- The bottom of a mast's sliding stage: it joins the two posts and meets the end buffers.
- Datum: posts' rear faces (x forward) and middle plane (y).
- Posts: steel box tubes, 60 × 30 × 2, x 0 to 60, centred at y ±47, open below.
- Buffers: two rubber cylinders, 40 mm across, centred at x 30, y ±47. They should be pressed over their full faces.
- Landing force: 2,480 N, from the drive's peak and the weight it lowers.
- Chain tensioner: an M8 bolt from below at x 34, y 0, pulling upward with up to 500 N.
- A fixed guard stands 5 mm behind the posts' rear faces.
- Wash water gets into the posts and must get out, also while the stage is parked on its buffers.
- 30 a year.

Each buffer is wider than the post above it, so the posts alone would bite into the rubber. A plate 134 mm wide, 5 mm beyond each post, just covers both buffers. The landing force then spreads to 2,480 / (2 × 1,257) = 0.99 N/mm².

At the front the plate also stands out 5 mm, which leaves a ledge for the weld. At the rear it is flush, because the guard is only 5 mm away.

It is laser-cut from 6 mm S235 and welded under both posts. The tensioner's 9 mm hole lies between them. Across the 64 mm gap 500 N makes 8 Nm, about 24 N/mm² beside the hole.

Two 6 mm drains sit at x 54, inside the tubes but just ahead of the buffers' edges, so they stay open when the stage is parked.

CAD program (build123d, mm):

```python
"""Stage foot, drawn in its place on the raised stage.

The posts' rear faces, the brief's x 0, are at x 376 here. z runs up from the barn's floor, and the plate's underside is at 1037.5.
"""

from math import radians, sin, tan
from build123d import *

Z = Vector(0, 0, 1)
CUT = Mode.SUBTRACT
NEAR, FAR = SIDES = (-1, 1)
CLEAR = {3: 3.4, 4: 4.5, 5: 5.5, 6: 6.6, 8: 9, 10: 11}  # ISO 273 medium
tube = 35
rail_z = 70
base_z, base_t = rail_z + tube / 2, 10
floor_z = base_z + base_t
stroke = 900
plate_t = 6
stage_x = 376
stage_size = (60, 30)
stage_y = 47
buffer_h = 40
stage_z0, stage_side = floor_z + buffer_h + stroke, stage_y + stage_size[1] / 2
cascade_x = 410
foot_land = 5


def at(origin, out=Z, along=None):
    return Location(Plane(origin, x_dir=along, z_dir=out))


def plan(z):
    return Plane((0, 0, z))


def outline(corners, plane=Plane.XY):
    """A face through corners (u, v), or (u, v, radius) where they are rounded."""
    points, edges, ends = [Vector(*c[:2]) for c in corners], [], []
    for k, (c, p) in enumerate(zip(corners, points)):
        a, b = (points[k - 1] - p).normalized(), (points[(k + 1) % len(points)] - p).normalized()
        r, half = c[2] if len(c) > 2 else 0, radians(a.get_angle(b)) / 2
        ends.append((p + a * (r / tan(half)), p + b * (r / tan(half))))
        if r:
            edges.append(Edge.make_three_point_arc(ends[k][0], p + (a + b).normalized() * (r / sin(half) - r), ends[k][1]))
    edges += [Edge.make_line(ends[k - 1][1], ends[k][0]) for k in range(len(ends)) if (ends[k - 1][1] - ends[k][0]).length > 1e-6]
    return Face(Wire.combine(edges)[0]).transform_shape(plane.reverse_transform)


def rectangle(u0, u1, v0, v1, r=0, plane=Plane.XY):
    return outline([(u0, v0, r), (u1, v0, r), (u1, v1, r), (u0, v1, r)], plane)


def rods(d, starts, way, length, mode=Mode.ADD):
    with Locations(*[at(s, way) for s in starts]):
        Cylinder(d / 2, length, align=(Align.CENTER, Align.CENTER, Align.MIN), mode=mode)


def holes(d, starts, way, depth):
    rods(d, starts, way, depth, CUT)


front = stage_x + stage_size[0]
with BuildPart() as p:
    extrude(rectangle(stage_x, front + foot_land, -stage_side - foot_land, stage_side + foot_land, 3, plan(stage_z0)), plate_t, Z)
    holes(CLEAR[8], [(cascade_x, 0, stage_z0)], Z, plate_t)
    holes(6, [(front - 6, s * stage_y, stage_z0) for s in SIDES], Z, plate_t)  # drains

result = p.part
```
